- Holds a rechargeable pouch cell against an upright plastic plate inside a dashboard robot.
- Datum: the cell's foot, on its middle line.
- Cell: 5.7 g, 20 wide, 6 thick, soft body 22 high. Its long edges are rounded, so the flat of the face is about 16.4 wide.
- The plate is plain from the foot up to 17.2; above that it has a cut-out.
- Distance between plate and cell: 0.5.
- Load: road shake of 5 g in any direction.
- The pouch must not be pressed on a hard point, and it swells slightly with age.
- Range -20 to 70 °C; 50,000 needed a year.

A pouch cell should not be clamped, so double-sided foam tape holds it by one face and leaves the other free to swell. Foam also spreads the contact over any unevenness in plate or pouch.

The load is small: 0.0057 x 9.81 x 5 = 0.28 N. A pad of 17 x 15 mm touches about 16.4 x 15 = 246 mm² of flat cell, which gives 0.0011 MPa. The area is generous because adhesive creeps in a hot car; its hold at 70 °C is still to be tested.

The width covers the flat of the cell. The height of 15 mm fits below the cut-out: the pad starts 2 mm above the cell's foot and ends at 17, so no adhesive is left bare there to catch leads. Only 0.2 mm is left at the cut-out, so the pad should be stuck on a little low rather than high. At 0.5 mm thick, it fills the gap without being squeezed.

It is cut from tape with a steel-rule die. The corners have a 0.8 mm radius, so they do not start to peel.

CAD program (build123d, mm):

```python
"""Cell pad. Origin: middle of its face on the plate, 9.5 above the cell's foot; y runs up, z toward the cell."""

from build123d import *

FOAM_T = 0.5
FOAM_R = 0.8
CELL_PAD = (17, 15)
size = CELL_PAD
window = None
thickness = FOAM_T

with BuildPart() as piece:
    with BuildSketch():
        RectangleRounded(*size, FOAM_R)
        if window:
            RectangleRounded(*window, FOAM_R, mode=Mode.SUBTRACT)
    extrude(amount=thickness)

result = piece.part
```
